Four motor controllers in a sealed underwater housing each give off up to 12 W, and the only cold surface near them is the inside of the housing's aluminium end cap. Design the part that holds them and leads their heat there; six are needed a year. Each controller is a flat block, 17 × 32 × 4 mm, cooled through one large face. On the cap's axis there is a free circle 45 mm across and 40 mm high, below a circuit board, for this part, the controllers and any screw heads. The cap has two M4 threads, 9.5 mm deep and 20 mm apart, centred on that axis. The air inside is dry.

Heat should run straight from four flat faces into the cap, so the part is a solid square block with a controller bonded to each side. I mill it from 6061 and leave it bare, since it never meets water.

At 28 mm square, each face is wider than the 17 mm controller. With controllers on, the block fits a circle of about 40 mm. At 33 mm high, it backs their full 32 mm length.

All 48 W pass through about 750 mm² of metal over half the height on average: 48 × 0.0165 / (167 × 0.00075) = 6 K. Fins would add nothing, because the air is closed in.

Two 4.5 mm holes run the full height on the diagonal. M4 × 40 screws press the foot onto the cap and reach 7 mm into it. Their heads end 3 mm below the board.

The part in build123d (millimetres):

```python
"""Heat sink. A speed controller is bonded to each side; the foot gives their heat to the cap and the water."""

import math
from collections import namedtuple
from build123d import *

POCKET_R = 10  # corners of milled pockets
PLATE_T = 10
SINK_W = 28
SINK_H = 33
SINK_SCREW = 10
PITCH = {2: 0.4, 3: 0.5, 4: 0.7, 5: 0.8, 8: 1.25, 10: 1, 12: 1, 16: 1.5, 18: 1}  # from M10 up they are the connectors' fine threads
CLEAR = {2: 2.4, 3: 3.4, 4: 4.5, 5: 5.5}
DRILL_POINT = 118
Bore = namedtuple("Bore", "at d depth along tap tap_depth through", defaults=((0, 0, -1), 0, 0, False))


def polar(r, degrees):
    return r * math.cos(math.radians(degrees)), r * math.sin(math.radians(degrees))


def ring_of(r, count, first=0, about=(0, 0)):
    """Evenly spaced points on a circle."""
    return [(about[0] + x, about[1] + y) for x, y in (polar(r, first + 360 * k / count) for k in range(count))]


def patch(x0, x1, y0, y1, r=POCKET_R):
    """A rectangle between these edges, with round corners."""
    with BuildSketch() as sketch:
        with Locations(((x0 + x1) / 2, (y0 + y1) / 2)):
            RectangleRounded(abs(x1 - x0), abs(y1 - y0), r) if r else Rectangle(abs(x1 - x0), abs(y1 - y0))
    return sketch.sketch


def clear(at, d, depth, along=(0, 0, -1)):
    """A plain hole through a wall of that depth."""
    return Bore(at, d, depth, along, through=True)


def tapped(at, size, depth, along=(0, 0, -1), through=False):
    """A tapped hole; a blind one is drilled three pitches deeper."""
    core = round(size - PITCH[size] + 0.01, 1)
    return Bore(at, core, depth if through else depth + 3 * PITCH[size], along, size, depth, through)


def drilled(holes):
    """The solids that drills and taps take away."""
    tools = []
    for hole in holes:
        r = (hole.tap or hole.d) / 2
        points = [(0, 0), (r, 0), (r, hole.depth), (0, hole.depth)]
        if not hole.through:
            point = hole.d / 2 / math.tan(math.radians(DRILL_POINT / 2))
            step = [(r, hole.tap_depth), (hole.d / 2, hole.tap_depth)] if hole.tap else []
            points = [(0, 0), (r, 0), *step, (hole.d / 2, hole.depth), (0, hole.depth + point)]
        section = Face(Wire.make_polygon([(x, 0, z) for x, z in points]))
        tools.append(Plane(hole.at, z_dir=hole.along) * Solid.revolve(section, 360, Axis.Z))
    return tools


def plate_holes(size, points, threaded=False, thickness=PLATE_T):
    return [tapped((x, y, thickness), size, thickness, through=True) if threaded else clear((x, y, thickness), CLEAR[size], thickness) for x, y in points]


SINK_SCREWS = ring_of(SINK_SCREW, 2, 45)


def sink_plan():
    return patch(-SINK_W / 2, SINK_W / 2, -SINK_W / 2, SINK_W / 2, 3)


def sink_holes():
    return plate_holes(4, SINK_SCREWS, thickness=SINK_H)


plan = sink_plan()
thickness = SINK_H
holes = sink_holes()

with BuildPart() as plate:
    extrude(plan, thickness)
    add(drilled(holes), mode=Mode.SUBTRACT)

result = plate.part
```
